This housing turns on a robot's foot, holds the base gear and motor and carries the shoulder joint. In millimetres, heights start at the output face, angles at the shoulder's side. The gear unit, 95 across, seats from below at 58: spigot 54, sixteen M4 on 75 from 11.25°, pin 4 at 0°. The motor carrier seats from above at 69: spigot 89 x 2, four M4 on 100 from 22.5°, pin 3 at 0°. Twelve M4 link screws on 104 from 7.5°, heads at 4 to 8, must lift by 8 and take a key from above. A rubber lip runs on 116 at 6.2 to 8.5. The shoulder's upright flange, 118 across, is 67 out and 71 up: spigot 94, twelve M4 on 104 from its top, pin 3 at 15° clockwise. The 118 cap sits on a gasket, 2.4 thick when squeezed, whose seat slants 18°, rising toward the shoulder, through 114.5 on the axis. Peak 217 N m from each gear: the base's twists the housing, the shoulder's tilts it; 1,000 yearly.

Gear torque has to get from a seat deep inside to a flange at the side. That makes a tee with internal walls, so I cast it in A356 in a permanent mould with a sand core, then mill and bore the seats.

Barrel and neck are both 118 mm across, with 4 mm walls in the barrel. The two seats leave a 9 mm bulkhead, 11 mm under the motor carrier's rim. The neck would open the barrel right beside it, so a pot of 106 mm bore closes round the gear, also across the neck, and supports the bulkhead all round. I estimate 45 MPa there at peak, against 90 as cast; this is to be tested.

The mouth is 112 mm wide up to 16.5 mm, so the link screws can rise to 16 mm and stay captive. Twelve 4.2 mm holes and shallow flutes lead the key to them. The neck ends in a ring 13 mm deep, for 8 mm of M4 thread.

CAD program (build123d, mm):

```python
"""Base housing."""

import math
from dataclasses import dataclass
from build123d import *

UPPER_OFFSET = 138
SHOULDER_ANGLE = 7.5
PITCH = {2.5: 0.45, 3: 0.5, 4: 0.7, 5: 0.8, 6: 1, 8: 1.25}
CLEARANCE = {2.5: 2.9, 3: 3.4, 4: 4.5, 5: 5.5, 6: 6.6, 8: 9}
HEAD = {2.5: 4.5, 3: 5.5, 4: 7, 5: 8.5, 6: 10, 8: 13}
DRILL_POINT = 140
LEAD_IN = 0.4
SPIGOT_PLAY = 0.1
DIAMOND_PLAY = 0.05
FLANGE_PILOT = 3
FLANGE_RIM = 3.5
FLANGE_WEB = 4
HOUSING_FRONT = 8.5
RING_LAND = 1
SKIRT_Z = 6.2
KEY_HOLE, KEY_FLUTE = {3: 3.3, 4: 4.2}, 20  # the key's way to a link screw of this thread
BAND_WIDTH = 19
SPIGOT_LENGTH, CORE_RADIUS = 18, 2
PLATE_RIM, CARRIER_WALL, CARRIER_FLOOR, CARRIER_PILOT, WAVE_HEIGHT = 2, 2, 4, 2, 1
HEAD_EAR = 1.5
BOARD = 1.6
DOWEL = 3
DOWEL_LENGTH = 8


@dataclass(eq=False)
class JointSize:
    name: str
    d: float  # housing
    wall: float
    neck_z: float
    seam_z: float  # the slanted rim, on the axis
    slant: float
    top: float
    blend: tuple  # neck to barrel: output side, cap side
    cap_corner: float
    cap_screws: tuple  # thread, count, circle; likewise below
    link_screws: tuple
    hub_screws: tuple
    cup_screws: tuple
    race_screws: tuple
    gear_screws: tuple
    pilot_d: float
    case_d: float
    race_d: float
    race_top: float
    gear: int
    cup_d: float
    spline_d: float
    spline_width: float
    gear_length: float
    ratio: int
    gear_bore: float  # the housing round the gear
    gear_dowel: tuple  # diameter, length
    bulkhead: float
    carrier_flange: float
    motor_d: float
    motor_length: float
    rotor_d: float
    bearing: tuple  # number, bore, outside, width
    seal: tuple  # outside, width
    tube_d: float
    tube_bore: float
    tube_bearing: tuple
    tube_seal: tuple
    brake_d: float
    brake_length: float
    pillar_circle: float
    board_d: float
    board_bore: float
    motor_socket: tuple
    link_angle: float  # of the first link screw
    carrier_screws: tuple  # count, angle of the first
    lead_slot: tuple  # angle, width
    wave: tuple  # strip, waves, free height
    retained: bool  # the gear's peak thrust is more than the wave spring's force
    board_pillar: float

    def __post_init__(s):
        s.r, s.bore = s.d / 2, s.d - 2 * s.wall
        _, s.shaft_d, s.bearing_d, s.bearing_width = s.bearing
        s.end_d = s.shaft_d - 1
        s.mouth_d, s.mouth_z = s.bore + 2, FLANGE_WEB + 3 * s.link_screws[0] + 0.5  # the link screws rise clear of their threads in it, and stay captive
        s.key_hole, s.key_notch = KEY_HOLE[s.link_screws[0]], s.link_screws[0] + 1
        s.tube_end_d = s.tube_bearing[1]
        s.hub_d = s.rotor_d + 2
        s.boss_d = s.cup_screws[2] + HEAD[s.cup_screws[0]] + 0.5
        s.spline_top = s.race_top - 1 + s.gear_length
        s.spline_z = s.spline_top - s.spline_width
        s.bulkhead_z = s.spline_top + PLATE_RIM
        s.carrier_z = s.bulkhead_z + s.bulkhead
        s.land_z, s.land_d = s.carrier_z + CARRIER_PILOT, s.bore - 1
        s.carrier_d, s.flange_top = s.motor_d + 2 * CARRIER_WALL, s.land_z + s.carrier_flange
        s.front_bearing_z = s.spline_top + 1.5 + s.seal[1]
        s.front_bearing_top = s.front_bearing_z + s.bearing_width
        s.stator_z = s.carrier_z + 1
        s.stator_top = s.stator_z + s.motor_length
        s.winding = round(s.motor_length / 5)
        s.rotor_z, s.rotor_top = s.stator_z + s.winding, s.stator_top - s.winding
        s.floor_z = s.stator_top + 0.5
        s.brake_z = s.floor_z + CARRIER_FLOOR
        s.lip_top = s.floor_z + s.bearing_width + WAVE_HEIGHT + 1
        s.brake_top = s.brake_z + s.brake_length
        s.head_d = s.shaft_d + 19
        s.board_z = s.brake_top + HEAD_EAR + s.board_pillar
        s.board_top = s.board_z + BOARD
        s.keyhole_x = s.board_d / 2 - round(0.3 * s.board_bore)
        s.lead_r, (s.lead_angle, s.lead_width) = s.motor_d / 2 - 4.5, s.lead_slot
        s.rim = Plane((0, 0, s.seam_z), x_dir=(cos(s.slant), 0, sin(s.slant)), z_dir=(-sin(s.slant), 0, cos(s.slant)))


def sin(angle):
    return math.sin(math.radians(angle))


def cos(angle):
    return math.cos(math.radians(angle))


def tan(angle):
    return math.tan(math.radians(angle))


LARGE = JointSize("Large", d=118, wall=4, neck_z=71, seam_z=114.5, slant=18, top=146, blend=(3, 3.5), cap_corner=7, cap_screws=(3, 4, 100),
                  link_screws=(4, 12, 104), hub_screws=(5, 12, 50), cup_screws=(5, 12, 36), race_screws=(4, 12, 84), gear_screws=(4, 16, 75),
                  pilot_d=94, case_d=95, race_d=66, race_top=20, gear=25, cup_d=62, spline_d=85, spline_width=10, gear_length=37, ratio=120,
                  gear_bore=106, gear_dowel=(4, 20), bulkhead=9, carrier_flange=5, motor_d=85, motor_length=27, rotor_d=52, bearing=(6806, 30, 42, 7), seal=(38, 4),
                  tube_d=22, tube_bore=18, tube_bearing=(6704, 20, 27, 4), tube_seal=(28, 4),
                  brake_d=76, brake_length=13, pillar_circle=64, board_d=92, board_bore=18, motor_socket=(0.5, -32),
                  link_angle=7.5, carrier_screws=(4, 22.5), lead_slot=(235, 8), wave=(0.5, 4, 2.1), retained=True, board_pillar=12)
MEDIUM = JointSize("Medium", d=96, wall=3.5, neck_z=66, seam_z=104, slant=18, top=134, blend=(6, 5), cap_corner=6, cap_screws=(3, 4, 81),
                   link_screws=(4, 8, 82.5), hub_screws=(4, 12, 41), cup_screws=(4, 12, 30), race_screws=(3, 16, 66), gear_screws=(3, 16, 62),
                   pilot_d=72, case_d=74, race_d=54, race_top=16, gear=20, cup_d=50, spline_d=70, spline_width=8, gear_length=33.5, ratio=120,
                   gear_bore=85.5, gear_dowel=(3, 18), bulkhead=7, carrier_flange=5, motor_d=69, motor_length=23, rotor_d=42, bearing=(6805, 25, 37, 7), seal=(33, 4),
                   tube_d=18, tube_bore=15, tube_bearing=(6703, 17, 23, 4), tube_seal=(24, 4),
                   brake_d=73, brake_length=12, pillar_circle=64, board_d=80, board_bore=16, motor_socket=(0, -28),
                   link_angle=22.5, carrier_screws=(4, 10), lead_slot=(235, 8), wave=(0.4, 4, 2), retained=True, board_pillar=10)
SMALL = JointSize("Small", d=75, wall=3, neck_z=51.5, seam_z=84.5, slant=20, top=118, blend=(4.5, 6), cap_corner=5, cap_screws=(2.5, 3, 61),
                  link_screws=(3, 8, 64), hub_screws=(3, 8, 28), cup_screws=(3, 8, 20), race_screws=(3, 8, 49), gear_screws=(3, 8, 44),
                  pilot_d=55, case_d=57, race_d=38, race_top=14, gear=14, cup_d=35, spline_d=50, spline_width=6, gear_length=28.5, ratio=100,
                  gear_bore=65.5, gear_dowel=(3, 16), bulkhead=5, carrier_flange=4, motor_d=50, motor_length=16, rotor_d=30, bearing=(6803, 17, 26, 5), seal=(23, 3),
                  tube_d=11, tube_bore=8.5, tube_bearing=(6700, 10, 15, 4), tube_seal=(17, 4),
                  brake_d=54, brake_length=11, pillar_circle=46, board_d=58, board_bore=9, motor_socket=(-4, -20.5),
                  link_angle=22.5, carrier_screws=(4, 45), lead_slot=(265, 6), wave=(0.4, 3, 1.8), retained=False, board_pillar=10)


@dataclass(frozen=True)
class TubeSeat:
    """A housing's spigot in a link tube, with the radial screws that the band hides"""
    d: float
    bore: float
    thread: float
    length: float
    count: int


SEAT = {LARGE: TubeSeat(104, 90, 5, 12, 10), MEDIUM: TubeSeat(84, 72, 4, 10, 10), SMALL: TubeSeat(63, 51, 4, 10, 6)}
BASE_HOUSING = (LARGE, UPPER_OFFSET - LARGE.neck_z, False, -SHOULDER_ANGLE)


def polar(radius, angle):
    return radius * cos(angle), radius * sin(angle)


def circle_of(count, diameter, start=None):
    """Evenly spaced places; the first lies half a step from +x unless start says otherwise."""
    start = 180 / count if start is None else start
    return [polar(diameter / 2, start + 360 * k / count) for k in range(count)]


def above(z):
    return Plane.XY.offset(z)


def below(z):
    return Plane((0, 0, z), x_dir=(1, 0, 0), z_dir=(0, 0, -1))


def radial(radius, angle, z):
    return Plane((*polar(radius, angle), z), x_dir=(0, 0, 1), z_dir=(*polar(1, angle), 0))


@dataclass
class Holes:
    """Like holes in one face, whose normal points out of the metal. kind: drill, tap, ream or flat (a flat floor)."""
    face: Plane
    spots: list
    d: float
    depth: float
    kind: str = "drill"
    through: bool = False
    counterbore: tuple = None
    countersink: float = 0
    fine: float = 0

    def __post_init__(self):
        self.pitch = (self.fine or PITCH[self.d]) if self.kind == "tap" else 0
        self.core = round(self.d - 0.2, 1) if self.kind == "ream" else round(self.d - self.pitch, 2)
        self.drilled = self.depth + (0 if self.through else {"tap": 1.6 * self.pitch, "ream": 0.6}.get(self.kind, 0))
        self.point = 0 if self.kind == "flat" else self.core / 2 / tan(DRILL_POINT / 2)
        self.mouths = [self.face.from_local_coords(spot) for spot in self.spots]


def tapped(face, spots, thread, engaged):
    return Holes(face, spots, thread, engaged + 1.6 * PITCH[thread], "tap")


def half_section(points):
    """A sketch in XZ through (radius, z); a third number is the radius of the arc that ends there, positive if clockwise."""
    with BuildSketch(Plane.XZ) as sketch:
        with BuildLine():
            for a, b in zip(points, points[1:] + points[:1]):
                if len(b) == 3:
                    RadiusArc(a[:2], b[:2], b[2])
                elif math.dist(a[:2], b) > 1e-6:
                    Line(a[:2], b)
        make_face()
    return sketch.sketch


def steps(z, *lands):
    """Corners of a stepped round face that starts at z; each land is (diameter, the z where it ends)."""
    corners = []
    for d, end in lands:
        corners += [(d / 2, z), (d / 2, end)]
        z = end
    return corners


def contour(outside, inside, lead_in=LEAD_IN):
    """The half section of a round piece, with a lead-in on each square outer corner."""
    corners, result = outside + inside[::-1], []
    for a, b, c in zip(corners[-1:] + corners, corners, corners[1:] + corners[:1]):
        u, v = Vector(*b[:2]) - Vector(*a[:2]), Vector(*c[:2]) - Vector(*b[:2])
        size = min(lead_in, round(0.4 * u.length, 1), round(0.4 * v.length, 1))
        if size > 0.1 and b[0] > 0 and u.cross(v).Z > 0 and abs(u.dot(v)) < 1e-6:
            result += [tuple(Vector(*b) + way.normalized() * size)[:2] for way in (-u, v)]
        else:
            result.append(b)
    return result


def hole_shape(holes):
    side = [(holes.d / 2, 0)]
    if holes.counterbore:
        side = steps(0, (holes.counterbore[0], -holes.counterbore[1])) + [(holes.d / 2, -holes.counterbore[1])]
    if holes.countersink:
        mouth = side[0][0]
        side[:1] = [(holes.countersink / 2, 0), (mouth, mouth - holes.countersink / 2)]
    side.append((holes.d / 2, -holes.depth))
    if holes.drilled > holes.depth:
        side += steps(-holes.depth, (holes.core, -holes.drilled))
    with BuildPart() as hole:
        revolve(half_section([(0, 0), *side, (0, -holes.drilled - (0 if holes.through else holes.point))]), Axis.Z)
    return hole.part


def drill(groups):
    """Cuts the holes into the part that is being built."""
    for holes in groups:
        shape = hole_shape(holes)
        add([holes.face.location * Pos(*spot) * shape for spot in holes.spots], mode=Mode.SUBTRACT)


def round_bar(d, z0, z1, plane=Plane.XY):
    with BuildPart() as bar:
        with BuildSketch(plane.offset(z0)):
            Circle(d / 2)
        extrude(amount=z1 - z0)
    return bar.part


def rounded_bar(d, length, plane):
    with BuildPart() as bar:
        add(round_bar(d, 0, length))
        fillet(bar.edges().sort_by(Axis.Z)[-1], CORE_RADIUS)
    return plane.location * bar.part


def neck_plane(s):
    return Plane((0, 0, s.neck_z), x_dir=(0, 0, 1), z_dir=(1, 0, 0))


def blended_tee(s, front, neck):
    """Barrel and neck of one diameter. The blend between them is tight in the crotch and spreads to a soft V on the flanks."""
    r, soft, weight = s.r, 0.3 * s.r, (1, math.sqrt(0.5), 1)
    faces, flats = [], {-1: [], 1: []}
    for end, radius in zip((-1, 1), s.blend):
        flank = [Vector(0, 0, end * soft), Vector(), Vector(soft, 0, 0)]
        crotch = [Vector(r, 0, end * (r + radius)), Vector(r, 0, end * r), Vector(r + radius, 0, end * r)]
        for side in flats:
            out = Vector(0, side * r, 0)
            faces.append(Face.make_bezier_surface([[a + out, c + out, c] for a, c in zip(flank, crotch)], [[u * v for v in weight] for u in weight]))
            flats[side].append(Edge.make_bezier(*[a + out for a in flank], weights=list(weight)))
    faces += [Face(Wire([a, b, Edge.make_line(a @ 0, b @ 0)])) for a, b in flats.values()]
    low, high = (r + radius for radius in s.blend)
    mouth = [(0, -soft), (2 * r, soft - 2 * low), (2 * r, 2 * high - soft), (0, soft)]
    throat = [(soft, 0), (4 * low - 3 * soft, -4 * r), (4 * high - 3 * soft, 4 * r)]
    mouth, throat = (extrude(half_section(wedge), s.d, both=True, mode=Mode.PRIVATE) for wedge in (mouth, throat))
    for face in round_bar(s.d, front - s.neck_z, s.top - s.neck_z).faces():
        faces += (face - mouth).faces()
    for face in round_bar(s.d, 0, neck, Plane((0, 0, 0), (0, 0, 1), (1, 0, 0))).faces().sort_by(Axis.X)[1:]:
        faces += (face & throat).faces()
    return Pos(0, 0, s.neck_z) * Solid(Shell(faces)).fix()


def flange_depth(s):
    return 3 * s.link_screws[0] + 1


def link_spots(s, clock=0):
    return circle_of(*s.link_screws[1:], start=s.link_angle + clock)


def link_dowel_spots(s, clock=0):
    return link_spots(s, clock - 180 / s.link_screws[1])[:1]


def link_holes(s, face, clock=0):
    """Threads and dowel hole for the next joint's output flange."""
    thread = s.link_screws[0]
    return [tapped(face, link_spots(s, clock), thread, 2 * thread), Holes(face, link_dowel_spots(s, clock), DOWEL, DOWEL_LENGTH - FLANGE_RIM, "ream")]


def seat_faces(s, radius, z):
    return [radial(radius, 360 * (k + 0.5) / SEAT[s].count, z) for k in range(SEAT[s].count)]


def spigot_holes(s, shoulder):
    seat = SEAT[s]
    return [Holes(Plane(shoulder.location * face.location), [(0, 0)], seat.thread, (seat.d - seat.bore) / 2 + 0.5, "tap", through=True)
            for face in seat_faces(s, seat.d / 2, BAND_WIDTH / 2)]


def spigot(s, shoulder, stock):
    outside = steps(-1, (SEAT[s].d - SPIGOT_PLAY + 2 * stock, SPIGOT_LENGTH + stock))
    with BuildPart() as stub:
        revolve(half_section(contour(outside, steps(-1, (0, SPIGOT_LENGTH + stock)), 0 if stock else LEAD_IN)), Axis.Z)
    return shoulder.location * stub.part


def pilot_bore(face, d, depth):
    with BuildPart() as bore:
        revolve(half_section([(0, 0), (d / 2 + LEAD_IN, 0), (d / 2, -LEAD_IN), (d / 2, -depth), (0, -depth)]), Axis.Z)
    return face.location * bore.part


def housing_skin(s, neck, to_tube, stock=0):
    """The solid outside of a housing; stock is what the casting carries on its machined faces."""
    with BuildPart() as skin:
        add(blended_tee(s, SKIRT_Z - stock, neck + stock))
        split(bisect_by=s.rim.offset(stock), keep=Keep.BOTTOM)
        if to_tube:
            add(spigot(s, neck_plane(s).offset(neck), stock))
    return skin.part


def housing_room(s, neck, to_tube, stock=0):
    """The cored inside: barrel and neck, less the closed pot round the gear, whose floor is the bulkhead that carries gear and motor"""
    throat, step = (SEAT[s].bore, neck - 6) if to_tube else (s.pilot_d - 3, neck - flange_depth(s))
    root, web, seat = s.gear_bore / 2, s.r - 1.5, s.case_d / 2
    with BuildPart() as room:
        add(round_bar(s.bore, 0, s.top))
        add(rounded_bar(s.bore - 1, step, neck_plane(s)))
        add(round_bar(throat, step - 1, neck + SPIGOT_LENGTH * to_tube + 5, neck_plane(s)))
        pot = [(s.hub_d / 2 - stock, s.bulkhead_z - stock), (seat, s.bulkhead_z - stock), (seat, s.bulkhead_z + 0.5), (root - CORE_RADIUS, s.bulkhead_z + 0.5),
               (root, s.bulkhead_z + 0.5 - CORE_RADIUS, CORE_RADIUS), (root, -1), (web, -1), (web, s.land_z + 1), (s.land_d / 2, s.land_z + 1), (s.land_d / 2, s.land_z + stock),
               (s.carrier_d / 2 - stock, s.land_z + stock), (s.carrier_d / 2 - stock, s.carrier_z + stock), (s.hub_d / 2 - stock, s.carrier_z + stock)]
        revolve(half_section(pot), Axis.Z, mode=Mode.SUBTRACT)
    return room.part


def carrier_spots(s):
    count, start = s.carrier_screws
    return circle_of(count, s.cap_screws[2], start)


def gear_dowel_spots(s):
    return [(s.gear_screws[2] / 2, 0)]


def gear_dowel_holes(s, face, length, lead_in=0):
    d = s.gear_dowel[0] + DIAMOND_PLAY
    return Holes(face, gear_dowel_spots(s), d, length, "ream", through=True, countersink=lead_in and d + 2 * lead_in)


def carrier_dowel_spots(s):
    return [(s.cap_screws[2] / 2, 0)]


def bulkhead_holes(s):
    thread, count, circle = s.gear_screws
    return [Holes(above(s.carrier_z), circle_of(count, circle), CLEARANCE[thread], s.bulkhead, through=True, countersink=2.24 * thread + 0.6),
            Holes(above(s.land_z), carrier_spots(s), thread, s.bulkhead + CARRIER_PILOT, "tap", through=True), gear_dowel_holes(s, below(s.bulkhead_z), s.bulkhead, LEAD_IN),
            Holes(above(s.land_z), carrier_dowel_spots(s), DOWEL, DOWEL, "ream"), Holes(above(s.land_z), link_spots(s), s.key_hole, s.bulkhead + CARRIER_PILOT, through=True)]


def flute_spots(s):
    """The centres of the shallow flutes in the pot's wall, which carry the key holes on to the link screws."""
    _, count, circle = s.link_screws
    return circle_of(count, circle + s.key_hole + 0.3 - KEY_FLUTE, s.link_angle)


def neck_holes(s, neck, to_tube, clock=0):
    face = neck_plane(s).offset(neck)
    return spigot_holes(s, face) if to_tube else link_holes(s, face, clock)


def make_housing(s, neck, to_tube, clock=0):
    land = s.r - RING_LAND  # the skirt on which the joint ring's lip runs
    skirt = [(land - LEAD_IN, SKIRT_Z), (s.r + 1, SKIRT_Z), (s.r + 1, HOUSING_FRONT), (land, HOUSING_FRONT), (land, SKIRT_Z + LEAD_IN)]
    with BuildPart() as housing:
        add(housing_skin(s, neck, to_tube))
        add([housing_room(s, neck, to_tube), round_bar(s.mouth_d, 0, s.mouth_z)], mode=Mode.SUBTRACT)
        revolve(half_section(skirt), Axis.Z, mode=Mode.SUBTRACT)
        with BuildSketch():
            with Locations(flute_spots(s)):
                Circle(KEY_FLUTE / 2)
        extrude(amount=s.bulkhead_z, mode=Mode.SUBTRACT)
        add([pilot_bore(below(s.bulkhead_z), s.hub_d, 1), pilot_bore(above(s.land_z), s.carrier_d, 1)], mode=Mode.SUBTRACT)
        if not to_tube:
            add(pilot_bore(neck_plane(s).offset(neck), s.pilot_d, FLANGE_PILOT + 1), mode=Mode.SUBTRACT)
        drill(bulkhead_holes(s) + neck_holes(s, neck, to_tube, clock))
    return housing.part


result = make_housing(*BASE_HOUSING)
```
